- The face to which customers bolt a gripper on a pick and place unit.
- Datum: centre of the gripper pattern, X across, Y up.
- Gripper, front: M4 threads at (±20, ±12); 4 mm dowels at (±20, 0).
- Profile rail, rear: 15 mm wide, upright on X 0, ending at Y −19. M4 screws come through it from behind at Y 4 and −11 and reach 6.3 mm past its face.
- Load: 0.8 kg accelerated upward at 6.5 m/s², a steady 30 N downward, or up to 120 N if the gripper jams.
- Every gram is lifted each second. 300 a year; handled often, indoors.

The loads are small: 0.8 × (9.81 + 6.5) = 13 N in motion, 120 N in a jam. What matters is low weight and a gripper that stays square, so the plate is 6061-T6, milled from flat bar in two set-ups and anodised against handling.

At 56 × 40 mm it leaves 8 mm from each M4 thread's centre to the nearest edges. It is 10 mm thick. A groove 1.5 mm deep in the rear takes the rail and keeps the plate from turning on two screws that stand in line. Below the groove 8.5 mm is left, more than the 6.3 mm the screws reach.

One side of the groove is the datum for the rail and the other has 0.3 mm of room. The gripper's threads and dowel holes go right through.

The part in build123d (millimetres):

```python
"""Tool plate."""

from build123d import *

EDGE = 0.3  # broken edges, mouths of tapped and reamed holes
SEAT_DEPTH = 1.5
SEAT_ROOM = 0.3  # on the free side of a seat; the guide's reference side is pressed to the datum side while its screws are tightened
RAIL_W = 15
LIFT_RAIL_FOOT = -194
END_HOLES = (8, 23)  # from each end of the lift rail
TOOL_W, TOOL_H, TOOL_T, TOOL_Y, TOOL_R = 56, 40, 10, -175, 1
TOOL_HOLES = [(20, 12), (-20, 12), (-20, -12), (20, -12)]  # M4 for the gripper
TOOL_DOWELS = [(20, 0), (-20, 0)]
TOOL_SCREWS = [(0, LIFT_RAIL_FOOT + e - TOOL_Y) for e in END_HOLES]


def turned(points):
    """A solid of revolution about Z from (radius, height) corners."""
    with BuildPart() as part:
        with BuildSketch(Plane.XZ):
            Polygon(*points, align=None)
        revolve(axis=Axis.Z)
    return part.part


def through(d, t, top=EDGE, bottom=EDGE):
    """A hole from Z = 0 to t with chamfered mouths."""
    r = d / 2
    low = [(r + bottom, 0), (r, bottom)] if bottom else [(r, 0)]
    high = [(r, t - top), (r + top, t)] if top else [(r, t)]
    return turned([(0, 0), *low, *high, (0, t)])


def channel(width, length, datum_h=SEAT_DEPTH):
    """The seat of a rail or block: sunk below Z = 0, along X, with chamfered lips. The datum shoulder is on the side of -Y."""
    datum, free, lip = -width / 2, width / 2 + SEAT_ROOM, SEAT_DEPTH - datum_h
    with BuildPart() as part:
        with BuildSketch(Plane.YZ):
            Polygon((datum - EDGE, 0), (datum, -EDGE), (datum, -datum_h), (free, -datum_h), (free, lip - EDGE), (free + EDGE, lip),
                    *([(width, lip), (width, 0)] if lip else []), align=None)
        extrude(amount=length / 2, both=True)
    return part.part


def rim(part, end):
    """The outer edges of the lowest (0) or highest (-1) faces."""
    return [e for f in part.faces().filter_by(Plane.XY).group_by(Axis.Z)[end] for e in f.outer_wire().edges()]


with BuildPart() as part:
    with BuildSketch():
        RectangleRounded(TOOL_W, TOOL_H, TOOL_R)
    extrude(amount=TOOL_T)
    chamfer(rim(part, 0) + rim(part, -1), EDGE)
    add(channel(RAIL_W, TOOL_H), rotation=(0, 180, 90), mode=Mode.SUBTRACT)
    with Locations(TOOL_HOLES + TOOL_DOWELS):
        add(through(4, TOOL_T), mode=Mode.SUBTRACT)
    with Locations([(x, y, SEAT_DEPTH) for x, y in TOOL_SCREWS]):
        add(through(4, TOOL_T - SEAT_DEPTH), mode=Mode.SUBTRACT)

result = part.part
```
